A glass code wheel has to be carried on the rear stub of a motor shaft, true enough for 1000 lines at radius 11 mm. Distances run rearward from the stub's shoulder.

1. Stub: 5.98 mm in diameter, 10 mm long, with a flat 2.5 mm from the axis over its last 9 mm.
2. Wheel: 25.4 mm across, 9 mm bore, 0.55 mm thick. Its front face must lie at 7.3 mm. It runs in an optical slot with about 0.6 mm on each side.
3. The optical module's body begins 8 mm from the axis.
4. The wheel must be removable from the shaft together with this part. Access is from the side, 3.5 mm from the shoulder.
5. Acceleration up to 48,000 rad/s²; speed 3400 r/min; up to 100 °C.

Quantity: 20,000 a year.

Runout of the lines matters most here, so bore, wheel seat and spigot are turned in one chucking. Aluminium cuts quickly and adds little inertia.

The hub stops on the stub's shoulder, and its 7.3 mm length from there to the seat sets the wheel in its slot with no adjustment. The bore is 6 mm, 0.02 mm over the stub. A spigot of 8.97 mm, 1 mm long, centres the glass, which is bonded to the flat seat around it. Both fits together allow 0.025 mm of eccentricity, to be tested. That seat is 13 mm across, a 2 mm wide ring for the adhesive, and it still clears the module by 1.5 mm.

An M3 set screw goes in from the side, 3.5 mm from the shoulder, and bears on the flat. The wall gives it 3.5 mm of thread. Wheel and hub have about 1e-7 kg·m² of inertia, so the hardest acceleration asks only some 5 N·mm of it.

The model, in build123d:

```python
"""Wheel hub. It stops on the stub's shoulder, which sets the optical gap. Origin: centre of the wheel's seat; z runs forward, to the shoulder. SHAFT_Z, WHEEL_Z and SET_SCREW_Z are measured forward from the motor's back."""

from build123d import *

EDGE = 0.3
SHAFT_Z = 4.5  # rear end of the shaft
STUB_L = 10
WHEEL_BORE = 9
WHEEL_Z = 7.2
WHEEL_HUB_D, WHEEL_HUB_BORE, WHEEL_SPIGOT_H = 13, 6, 1
WHEEL_HUB_H = SHAFT_Z + STUB_L - WHEEL_Z
SET_SCREW_D = 3
SET_SCREW_Z = 11
UP = (Align.CENTER, Align.CENTER, Align.MIN)


def profile(*points):
    """A half section of (radius, z) points, to be revolved about Z; a third number rounds that corner."""
    with BuildSketch(Plane.XZ) as half:
        Polygon(*[p[:2] for p in points], align=None)
        for p in points:
            if len(p) == 3:
                fillet(half.vertices().sort_by_distance((p[0], p[1], 0))[0], p[2])
    return half.sketch


bore, out, spigot = WHEEL_HUB_BORE / 2, WHEEL_HUB_D / 2, WHEEL_BORE / 2 - 0.015
with BuildPart() as hub:
    revolve(profile(
        (bore, -WHEEL_SPIGOT_H), (spigot - EDGE, -WHEEL_SPIGOT_H), (spigot, EDGE - WHEEL_SPIGOT_H), (spigot, 0), (out, 0),
        (out, WHEEL_HUB_H - EDGE), (out - EDGE, WHEEL_HUB_H), (bore + EDGE, WHEEL_HUB_H), (bore, WHEEL_HUB_H - EDGE)), Axis.Z)
    with Locations((0, 0, SET_SCREW_Z - WHEEL_Z)):
        Cylinder(SET_SCREW_D / 2, out, rotation=(0, 90, 0), align=UP, mode=Mode.SUBTRACT)

result = hub.part
```
